- The job: hold the motor plate at the tail of a drone's body and spread its forces into the skin.
- Datum: the motor's axis, and the plate's seat square to it.
- Body skin, in two glued halves: the room inside is about 39 mm wide and 57 high at the seat, and 61 by 78 mm at a plywood frame 38 mm ahead.
- Motor plate: four M3 screws from behind, 10 mm apart across and 47.5 mm apart in height. It is taken off for service.
- Through the plate come four M4 screw heads, 7 mm across, on a 30 mm circle at 45°, and leads through 9 mm holes 13.5 mm above and below the axis. Two more such holes, 13.5 mm to either side, pass cooling air.
- A hatch ledge reaches to 24 mm ahead of the seat; forward of there, stay less than 18 mm above the axis.
- Forces: 50 N of thrust forward, 1.6 N m of torque.
- -20 to 45 °C; 120 a year.

Outside, the box follows a body that tapers in both directions; inside, it has to be hollow. For 120 a year I print it in nylon powder, which needs no mould.

It is a sleeve 37.9 mm long that fits the skin with a 0.25 mm glue line and butts on the frame ahead. Thrust therefore goes both into the glued skin and straight into the frame. Torque puts only 16 N on each plate screw (1.6 N m / 4 / 24.3 mm).

The glue line allows for the print. Nylon powder holds about ±0.3 mm over this size, or 0.15 mm a side, so a large box would fill a gap of 0.1 mm and keep the skin halves from closing. With 0.25 mm a side, the largest box still leaves 0.1 mm for the glue.

The last 8 mm are solid, for 6 mm threaded inserts in 4 mm holes, since the plate comes off again and again. Ahead of that an oval hollow widens from 38 × 52 to 54 × 68 mm. An opening 30 mm square clears the motor's screw heads, and a slot 9 mm wide and 36 mm high lets the leads in. The opening covers the outer 3 mm of the air holes at the sides and leaves about 70% of each free; a slot across for them would leave less than 2 mm of wall at the skin.

Over the front 15 mm the top is cut level at 15 mm above the axis, clear of the hatch ledge.

CAD program (CadQuery, mm):

```python
"""Motor box. A sleeve that is bonded into both halves of the skin and butts on the plywood frame; the motor plate, here called the firewall, is screwed to its end.

Drawn where it sits in the drone: y runs aft and z up. The motor's axis lies at x = 0, z = 160, and the plate's seat at y = 369.
"""

import math
import cadquery as cq

POD_WALL = 1.0
BOND = 0.1  # glue line between a skin and what lies in it
SEAM = 0.1  # half the glue line between two pieces that butt
PRINT_GAP = 0.15  # a side, by which a print can come out large
PLY = 3
PLATE = 3
INCIDENCE, WING_Z = 2, 182  # the chord plane, and its height at y = 0
# one side of an aerofoil is (slope, knee, nose): a curve from the nose to the knee, then straight
WING_FOIL = ((0.18, 0.62, 0.045), (0.04, 0.25, 0.022))  # upper and lower; 12% thick
TRAILING = 0.6  # half the thickness of a trailing edge
POD_X = 316
ROOT_TE = 248
NOSE_Y, NOSE_Z = -366, 153
FIREWALL_Y, PUSHER_Z = 372, 160
BELLY_Z = 125
CROWN_Z = 238
BELLY_PROFILE, CROWN_PROFILE = (0.22, 0.89, 3), (0.5, 0.5, 2)  # level between two shares of the length; fullness of the ends
POD_ROWS = [  # the blended body is faired through these: x, nose, tail, share of the belly's depth, share of the crown's height
    (0, -368, 402, 1, 1), (17, -361, 388, 1, 0.99), (33, -336, 322, 1, 0.94), (49, -289, 284, 1, 0.86), (64, -228, 276, 1, 0.76),
    (76, -166, 266, 0.9, 0.63), (88, -112, 258, 0.62, 0.45), (106, -64, 251, 0.33, 0.25), (136, -32, 248, 0.12, 0.08),
    (170, -12, 248, 0, 0), (205, -1, 248, 0, 0), (242, 7, 248, 0, 0), (279, 14, 248, 0, 0), (POD_X, 20, ROOT_TE, 0, 0)]
POD_STEPS = 32
REAR_HATCH = [(56, 143), (54, 256), (31, 295), (18, 340)]
LEDGE_OUT = 5
FRAME_YS = dict(pitot=-353, nose=-305, gimbal=-218, battery=-122, front_web=60, stop=102.5, rear_web=165, tail=328)  # front faces
BOX_END, BOX_HOLLOW, BOX_OPENING = 8, [(163, 27, 34), (161, 19, 26)], 30  # motor box: solid end; z and half axes of its hollow; room for screw heads
BOX_NOTCH_Y, BOX_NOTCH_Z = REAR_HATCH[-1][1] + LEDGE_OUT + 1, 175  # its top is cut away to level shoulders, clear of the hatch ledge
FIREWALL_SCREWS = (10, 47.5)
INSERT_D = 4
PUSHER = dict(window_r=13.5, window_d=9)


def sin(degrees):
    return math.sin(math.radians(degrees))


def cos(degrees):
    return math.cos(math.radians(degrees))


def grid(width, length):
    return [(a * width / 2, b * length / 2) for b in (-1, 1) for a in (1, -1)]


def ordinate(flank, s):
    """Height of a flank over the chord line at the share s of the chord, in chords."""
    slope, knee, nose = flank
    t = min(math.sqrt(s / knee), 1)
    poles = (0, nose, slope * (1 - knee / 3), slope * (1 - knee))
    return slope * (1 - s) if s > knee else sum(math.comb(3, k) * t**k * (1 - t) ** (3 - k) * p for k, p in enumerate(poles))


def ease(t):
    t = min(max(t, 0), 1)
    return t * t * (3 - 2 * t)


def seam_z(y):
    """Height of the seam between the pod's shells: the wing's chord line, drooping to the nose and to the pusher."""
    def chord(at_y):
        return WING_Z - at_y * sin(INCIDENCE) / cos(INCIDENCE)
    return chord(y) + (NOSE_Z - chord(NOSE_Y)) * ease(y / NOSE_Y) + (PUSHER_Z - chord(FIREWALL_Y)) * ease((y - ROOT_TE) / (FIREWALL_Y - ROOT_TE))


def fullness(s, front, rear, power):
    return math.sqrt(max(1 - max((front - s) / front, (s - rear) / (1 - rear), 0) ** power, 0))


def pod_row(u):
    """The faired row at u, which counts rows from the centre line, negative to starboard."""
    rows = [(-POD_ROWS[1][0], *POD_ROWS[1][1:]), *POD_ROWS, tuple(2 * a - b for a, b in zip(POD_ROWS[-1], POD_ROWS[-2]))]
    k = min(int(abs(u)), len(POD_ROWS) - 2)
    t = abs(u) - k
    weights = ((1 - t) ** 3, 3 * t**3 - 6 * t * t + 4, -3 * t**3 + 3 * t * t + 3 * t + 1, t**3)
    x, *rest = (sum(w * v for w, v in zip(weights, column)) / 6 for column in zip(*rows[k:k + 4]))
    return math.copysign(x, u), *rest


def pod_point(u, turn, side):
    """A point of the upper (1) or lower (-1) skin; turn runs from 0 at the nose to 180 at the tail."""
    x, nose, tail, belly, crown = pod_row(u)
    s = (1 - cos(turn)) / 2
    y = nose + s * (tail - nose)
    share, level, flank, profile = (crown, CROWN_Z, WING_FOIL[0], CROWN_PROFILE) if side > 0 else (belly, BELLY_Z, WING_FOIL[1], BELLY_PROFILE)
    wing = side * (1 - share) ** 2 * ((tail - nose) * ordinate(flank, s) + TRAILING * fullness(s, 0.2, 0.97, 2))
    return cq.Vector(x, y + wing * sin(INCIDENCE), seam_z(y) + share * (level - seam_z(y)) * fullness(s, *profile) + wing)


def pod_points(u, side, depth):
    """A section from nose to tail, `depth` under the skin, that ends at the seam."""
    points, step = [], 0.01
    for k in range(POD_STEPS, -1, -1):
        turn = 180 * k / POD_STEPS
        near = min(max(turn, step), 180 - step)
        across = pod_point(u + step, near, side) - pod_point(u - step, near, side)
        along = pod_point(u, near + step, side) - pod_point(u, near - step, side)
        outer = pod_point(u, turn, side)
        x, y, z = (outer - across.cross(along).normalized() * (side * depth)).toTuple()
        if k > POD_STEPS / 2 and points:
            y = min(y, points[-1].y - (pod_point(u, turn + 180 / POD_STEPS, side).y - outer.y) / 2)
        rise = SEAM if k in (0, POD_STEPS) else max(side * (z - seam_z(y)), SEAM)
        points.append(cq.Vector(outer.x if abs(u) == len(POD_ROWS) - 1 else x, y, seam_z(y) + side * rise))
    return points[::-1]


def pod_between(first, second, rows=len(POD_ROWS)):
    """The solid between two of the pod's surfaces, each given as (side, depth), as wide as so many rows."""
    wires = []
    for k in range(2 - 2 * rows, 2 * rows - 1):
        a, b = pod_points(k / 2, *first), pod_points(k / 2, *second)
        curves = [cq.Edge.makeSpline(points, parameters=list(range(POD_STEPS + 1))) for points in (a, b)]
        wires.append(cq.Wire.assembleEdges([curves[0], cq.Edge.makeLine(a[-1], b[-1]), curves[1], cq.Edge.makeLine(b[0], a[0])]))
    return cq.Solid.makeLoft(wires)


def pod_room(gap=BOND):
    return pod_between((1, POD_WALL + gap), (-1, POD_WALL + gap))


front, rear = FRAME_YS["tail"] + PLY + SEAM, FIREWALL_Y - PLATE
box = (
    cq.Workplane("XY", origin=(0, front, 0))
    .box(POD_X, rear - front, CROWN_Z, centered=(True, False, False))
    .intersect(cq.Workplane(obj=pod_room(BOND + PRINT_GAP)))
)

(front_z, *front_axes), (end_z, *end_axes) = BOX_HOLLOW
hollow = (
    cq.Workplane("XZ", origin=(0, front, front_z))
    .ellipse(*front_axes)
    .workplane(offset=front - (rear - BOX_END))
    .center(0, end_z - front_z)
    .ellipse(*end_axes)
    .loft(ruled=True)
)

seat = cq.Workplane("XZ", origin=(0, rear, PUSHER_Z))
opening = seat.rect(BOX_OPENING, BOX_OPENING).extrude(2 * BOX_END).edges("|Y").fillet(4.4)
window = seat.slot2D(2 * PUSHER["window_r"] + PUSHER["window_d"], PUSHER["window_d"], 90).extrude(2 * BOX_END)
inserts = seat.pushPoints(grid(*FIREWALL_SCREWS)).circle(INSERT_D / 2).extrude(2 * BOX_END)

notch = (
    cq.Workplane("XY", origin=(0, BOX_NOTCH_Y - (rear - front), BOX_NOTCH_Z))
    .box(POD_X, rear - front, CROWN_Z, centered=(True, False, False))
)

result = box.cut(hollow).cut(opening).cut(window).cut(inserts).cut(notch)
```
